Each powered joint at the edge of a robot hand's palm needs a bracket that holds the finger's pin, its worm and its motor. From the pin's centre (X to the fingertip, Y along the pin, Z to the back of the hand), the finger's fork reaches to y = ±6.2 mm and is open inside ±4.7 mm, out to 20.5 mm from the pin, because it bends up to 100° down, astride the worm and whatever guards it; a steel link fills y = 6.25 to 7.75, pivoting on a 2 mm pin at (4.86, 2.58) in x and z; a worm wheel of 16.2 mm diameter turns on the 3 mm main pin, over an 8.2 mm worm along X at z = −11 whose 8.9 mm bronze end bearing sits at x = 4.5 to 7. The 12 mm gear motor's face is at x = −13, with a 5 mm pilot and two M1.6 threads at y = ±4.5, and the palm plate ends there too, with its top at z = −1.7 and M2 threads at (−17.5, ±4.5). Neighbouring fingers stand 19 mm apart, a knock brings 0.7 N m and 93 N along the worm, and 1,000 are needed a year.

Cheeks, motor plate, worm guard and mounting tab point in different directions, and milling 1,000 a year from solid would take many clampings. I investment cast the bracket in A356, then mill the cheeks round the pin and ream the bores.

The width is the tight dimension. Cheeks of 2.05 and 2.5 mm round a 14.05 mm gap make 18.6 mm, which leaves 0.4 mm to the next finger. The gap gives fork and link 0.05 mm of side play each. The thicker cheek takes the link's countersunk pin. Both pin bores are 0.02 mm tight.

The gap's back wall is at x = −9, 0.9 mm clear of the wheel. Behind it the motor plate is thinned to 2 mm under the M1.6 heads. A keel with a 9 mm trough guards the worm from below and seats its bearing, which keeps the worm from being pushed out of mesh. A 3 mm tab lies on the palm plate, and the bracket's back butts against the plate's edge.

The part in CadQuery (millimetres):

```python
"""Knuckle."""

import math
import cadquery as cq

FIT = 0.03
PRESS = 0.02
CLEAR = {1.6: 1.8, 2: 2.4, 2.5: 2.7, 3: 3.4, 4: 4.5, 5: 5.5, 6: 6.6, 8: 9}
FRAME_LOW, FRAME_T = -4.7, 3
FRAME_TOP = FRAME_LOW + FRAME_T
GEAR_MODULE, GEAR_TEETH, GEAR_WORM_D, GEAR_END = 0.6, 25, 7, 7
GEAR_CENTRES = (GEAR_MODULE * GEAR_TEETH + GEAR_WORM_D) / 2
GEARMOTOR_FACE, GEARMOTOR_PILOT, GEARMOTOR_SCREWS = -13, 5, 4.5
KNUCKLE_BACK, KNUCKLE_FRONT = -9, 8.2
KNUCKLE_LEFT, KNUCKLE_RIGHT = -8.3, 10.3
KNUCKLE_GAP = (-6.25, 7.8)
KNUCKLE_MILLED, KNUCKLE_RELIEF = -7.5, 0.3
KNUCKLE_TAB, KNUCKLE_TAB_TOP = -21.5, 1.3
KNUCKLE_SCREWS = [(-17.5, -4.5), (-17.5, 4.5)]
KEEL_HALF, KEEL_TOP, KEEL_LOW, KEEL_TROUGH = 4.2, -14, -17.2, 9  # guards the worm, and carries the bearing of its free end
LINK_CRANK, LINK_FIXED, LINK_PIN_HEAD = 5.5, 28, 3.6
PIN = 3
SMALL_PIN = 2
MOTOR_SCREWS = [(GEARMOTOR_SCREWS, 0), (-GEARMOTOR_SCREWS, 0)]
MOTOR_GRIP = 2
MOTOR_RECESS = (3, 6.3)


def polar(r, angle):
    return r * math.cos(math.radians(angle)), r * math.sin(math.radians(angle))


def block(x, y, z):
    """A box between pairs of limits."""
    return (
        cq.Workplane("XY")
        .box(x[1] - x[0], y[1] - y[0], z[1] - z[0], centered=False)
        .translate((x[0], y[0], z[0]))
    )


def knuckle_gap(floor):
    """The room between a knuckle's cheeks, which are milled round the pin and stand back beside the worm."""
    y0, y1 = KNUCKLE_GAP
    milled = block((KNUCKLE_BACK, 60), (y0, y1), (KNUCKLE_MILLED, 10))
    relieved = block(
        (KNUCKLE_BACK, 60),
        (y0 - KNUCKLE_RELIEF, y1 + KNUCKLE_RELIEF),
        (floor, KNUCKLE_MILLED),
    )
    return milled.edges("|Z and <X").fillet(1).union(relieved.edges("|Z and <X").fillet(1))


def knuckle_casting():
    body = (
        cq.Workplane("XZ", origin=(0, KNUCKLE_RIGHT, 0))
        .polyline([
            (GEARMOTOR_FACE, KEEL_LOW),
            (KNUCKLE_BACK, KEEL_LOW),
            (KNUCKLE_BACK + 3, KEEL_TOP),
            (KNUCKLE_FRONT, KEEL_TOP),
            (KNUCKLE_FRONT, 7.5),
            (GEARMOTOR_FACE, 7.5),
        ])
        .close()
        .extrude(KNUCKLE_RIGHT - KNUCKLE_LEFT)
        .faces(">X").edges("<Z").fillet(4)
        .faces(">X").edges(">Z").fillet(7.5)
    )
    section = (
        block((-20, 20), (KNUCKLE_LEFT, KNUCKLE_RIGHT), (KEEL_LOW, 10))
        .edges("|X and <Z").fillet(4)
    )
    keel = block((KNUCKLE_BACK, GEAR_END), (-KEEL_HALF, KEEL_HALF), (KEEL_LOW, KEEL_TOP))
    trough = (
        cq.Workplane("YZ", origin=(KNUCKLE_BACK, 0, -GEAR_CENTRES))
        .circle(KEEL_TROUGH / 2)
        .extrude(60 - KNUCKLE_BACK)
    )
    tab = block((KNUCKLE_TAB, GEARMOTOR_FACE), (-7.5, 7.5), (FRAME_TOP, KNUCKLE_TAB_TOP))
    u, v = MOTOR_RECESS
    plate = GEARMOTOR_FACE + MOTOR_GRIP
    recess = (
        block((plate, plate + 3), (-v, v), (-GEAR_CENTRES - u, -GEAR_CENTRES + u))
        .edges("|X").fillet(1)
    )
    return (
        body.intersect(section)
        .cut(knuckle_gap(KEEL_LOW - 1))
        .union(keel)
        .cut(trough)
        .union(tab)
        .cut(recess)
    )


# the outer face of the right cheek, the top of the tab, and the face under the heads of the gear motor's screws
cheek = cq.Workplane("ZX", origin=(0, KNUCKLE_RIGHT, 0))
tab_top = cq.Workplane("XY", origin=(0, 0, KNUCKLE_TAB_TOP))
motor_plate = cq.Workplane("YZ", origin=(GEARMOTOR_FACE + MOTOR_GRIP, 0, -GEAR_CENTRES))

link_x, link_z = polar(LINK_CRANK, LINK_FIXED)

result = (
    knuckle_casting()
    .copyWorkplane(cheek)
    .pushPoints([(0, 0)])
    .hole(PIN - PRESS)
    .copyWorkplane(cheek)
    .pushPoints([(link_z, link_x)])
    .cskHole(SMALL_PIN - PRESS, LINK_PIN_HEAD, 90, depth=KNUCKLE_RIGHT - KNUCKLE_GAP[1])
    .copyWorkplane(tab_top)
    .pushPoints(KNUCKLE_SCREWS)
    .hole(CLEAR[2], KNUCKLE_TAB_TOP - FRAME_TOP)
    .copyWorkplane(motor_plate)
    .pushPoints([(0, 0)])
    .hole(GEARMOTOR_PILOT + FIT, MOTOR_GRIP)
    .copyWorkplane(motor_plate)
    .pushPoints(MOTOR_SCREWS)
    .hole(CLEAR[1.6], MOTOR_GRIP)
)
```
